The bed of a laser tube cutting machine has two long parallel beams. This member ties them together at their upper level, once at the loading end and once under the front chuck.

- The beams are hollow sections of 160 x 160 x 8 mm, with their tops level and their inner faces 730 mm apart.
- Under the chuck, a seat plate 20 mm thick lies on the member, its underside level with the beams' tops. It is milled after the bed has been stress-relieved.
- The chuck weighs about 350 kg. Its centre of mass lies up to 190 mm from the member's centre line, toward the cut.
- The tube, reckoned at 150 kg, rests in the chuck up to 325 mm from that line.
- The laser cuts 445 mm from the line, and features must lie within 0.1 mm.
- One piece serves both places: 400 a year.

The load stands beside this member, so it twists more than it bends. Chuck and tube give 3,434 x 0.19 + 1,472 x 0.325 = about 1,130 N m.

A closed section resists that best. I use 160 x 160 x 8 hollow section in S235, the same as the beams. Taken as clamped at both ends, it turns by 565 N m x 365 mm / GJ = 0.00009 rad, which is 0.04 mm at the cut. A 100 x 100 x 5 section would give 0.27 mm, more than the whole tolerance.

The equal height also brings its top level with the beams, so the seat plate needs no packing.

The piece is a square-cut length of 730 mm, with one 12 mm hole through its lower wall, at mid-length. It is welded between the beams with the hole downward, then stress-relieved and painted with the bed.

The hole is a vent for the furnace. The beams' walls shut both ends of the piece, so without a vent the air inside reaches about three times its pressure at 600 °C (873 K / 293 K), and trapped damp turns to steam that can burst the section. The hole is in the lower wall because the seat plate covers the upper one under the chuck.

The part in OpenSCAD (millimetres):

```openscad
// Top cross member.

$fn = 96;

BED_Y = 445;
BEAM = [160, 160, 8];
BEAM_IN = BED_Y - BEAM[0] / 2;
VENT_D = 12;  // for the furnace: the beams shut both ends

length = 2 * BEAM_IN;

module rounded_rectangle(width, height, radius) {
    offset(r = radius)
        square([width - 2 * radius, height - 2 * radius], center = true);
}

module hollow_section(width, height, wall) {
    difference() {
        rounded_rectangle(width, height, 2 * wall);
        rounded_rectangle(width - 2 * wall, height - 2 * wall, wall);
    }
}

difference() {
    rotate([-90, 0, 0])
        linear_extrude(height = length)
            hollow_section(BEAM[0], BEAM[1], BEAM[2]);

    // Vent, through the lower wall only.
    translate([0, length / 2, -BEAM[1] / 2 - 1])
        cylinder(d = VENT_D, h = BEAM[2] + 2);
}
```
